On top of each of a drone's four motors, this hub carries two folding blades. It sits on the motor's 60 mm flat, over a shaft head 18 mm across and 6 mm high, above four M4 threads at x ±8, y ±15 mm from the axis. The blades pivot at y ±45; each has a root 16 mm thick, rounded to 20 mm radius about a 13.1 mm bore, and with its washers and cushion fills 19.6 mm of height under a 5 mm bridge plate with 10 mm holes over the pivots. Each blade must swing 180°, from square on one side to square on the other, and stop there; at 3,800 rpm it pulls outward with 7.2 kN, and the motor turns the hub with up to 16 N m. 1,200 hubs a year are needed.

Everything follows from the 7.2 kN. A 12.9 mm post held only at its foot would see 7,200 N × 9 mm = 65 N m, or 308 MPa, which is above the yield of 6061-T6. So each post ends in a 9.85 mm tip that stands in the bridge plate. Held at both ends it sees at most 38 N m, about 180 MPa.

Posts, base plate and centre block are one piece, milled from flat bar, so no joint lies between a post and the base. The base is 4 mm thick, 34 mm wide and 124 mm long. The block rises 19.6 mm, which sets the cushion's squeeze, and its ends stop 0.4 mm short of the roots. The blades swing freely and meet the block 1.3° past square.

An 18 mm recess underneath centres the hub on the shaft's head. Four M4 screws pass through the block into the motor, and an M5 thread in each post holds the bridge down.

The part in FreeCAD (millimetres):

```python
"""Propeller hub. The posts' tips stand in the bridge, so that a blade pulls on both plates."""

import FreeCAD as App
import Part
from FreeCAD import Vector

SHAFT_HEAD_D = 18
HUB_W = 34
HUB_T = 4
POST_D = 13
BLADE_PIVOT = 45
HUB_SCREWS = [(x, y) for x in (-8, 8) for y in (-15, 15)]
ROOT_R = 20
ROOT_T = 16
ROOT_PLAY = 0.4
BLADE_WASHER_T = 1
CUSHION_T = 2
CUSHION_SQUEEZE = 0.4
POST_TIP_D, POST_TIP_H = 10, 4.5  # in the bridge
HUB_BLOCK_H = ROOT_T + 2 * BLADE_WASHER_T + CUSHION_T - CUSHION_SQUEEZE
COARSE = {3: 0.5, 4: 0.7, 5: 0.8, 6: 1}
CLEAR = {3: 3.4, 4: 4.5, 5: 5.5, 6: 6.6}
Z = Vector(0, 0, 1)


def tapped(at, size, depth):
    pitch = COARSE[size]
    thread = Part.makeCylinder(size / 2, depth + 1, at + Z, -Z)
    return drilled(at, round(size - pitch, 2), depth + 2 * pitch).fuse(thread)


def drilled(at, d, depth):
    """A drilled hole: depth is that of its full diameter."""
    r = d / 2
    bore = Part.makeCylinder(r, depth + 1, at + Z, -Z)
    point = Part.makeCone(r, 0, 0.6 * r, at - Z * depth, -Z)
    return bore.fuse(point)


BLADE_PIVOTS = [(0, -BLADE_PIVOT), (0, BLADE_PIVOT)]
BLOCK_HALF = BLADE_PIVOT - ROOT_R - ROOT_PLAY


def clamp_outline():
    r, y = HUB_W / 2, BLADE_PIVOT
    edges = [
        Part.LineSegment(Vector(r, -y, 0), Vector(r, y, 0)).toShape(),
        Part.Arc(Vector(r, y, 0), Vector(0, y + r, 0), Vector(-r, y, 0)).toShape(),
        Part.LineSegment(Vector(-r, y, 0), Vector(-r, -y, 0)).toShape(),
        Part.Arc(Vector(-r, -y, 0), Vector(0, -y - r, 0), Vector(r, -y, 0)).toShape(),
    ]
    return Part.Face(Part.Wire(edges))


HUB_H, HUB_RECESS = HUB_T + HUB_BLOCK_H, 10
POST, POST_TIP = POST_D - 0.1, POST_TIP_D - 0.15  # less their play


def hub_holes():
    return [drilled(Vector(x, y, HUB_H), CLEAR[4], HUB_H + 0.5) for x, y in HUB_SCREWS] + [tapped(Vector(x, y, HUB_H + POST_TIP_H), 5, 13) for x, y in BLADE_PIVOTS]


hub = clamp_outline().extrude(Z * HUB_T)
parts = [Part.makeBox(HUB_W, 2 * BLOCK_HALF, HUB_BLOCK_H, Vector(-HUB_W / 2, -BLOCK_HALF, HUB_T))]
for x, y in BLADE_PIVOTS:
    parts.append(Part.makeCylinder(POST / 2, HUB_BLOCK_H, Vector(x, y, HUB_T)))
    parts.append(Part.makeCylinder(POST_TIP / 2, POST_TIP_H, Vector(x, y, HUB_H)))
hub = hub.multiFuse(parts).removeSplitter()
hub = hub.cut(Part.makeCylinder(SHAFT_HEAD_D / 2, HUB_RECESS))
for hole in hub_holes():
    hub = hub.cut(hole)

result = hub.removeSplitter()
Part.show(result)
```
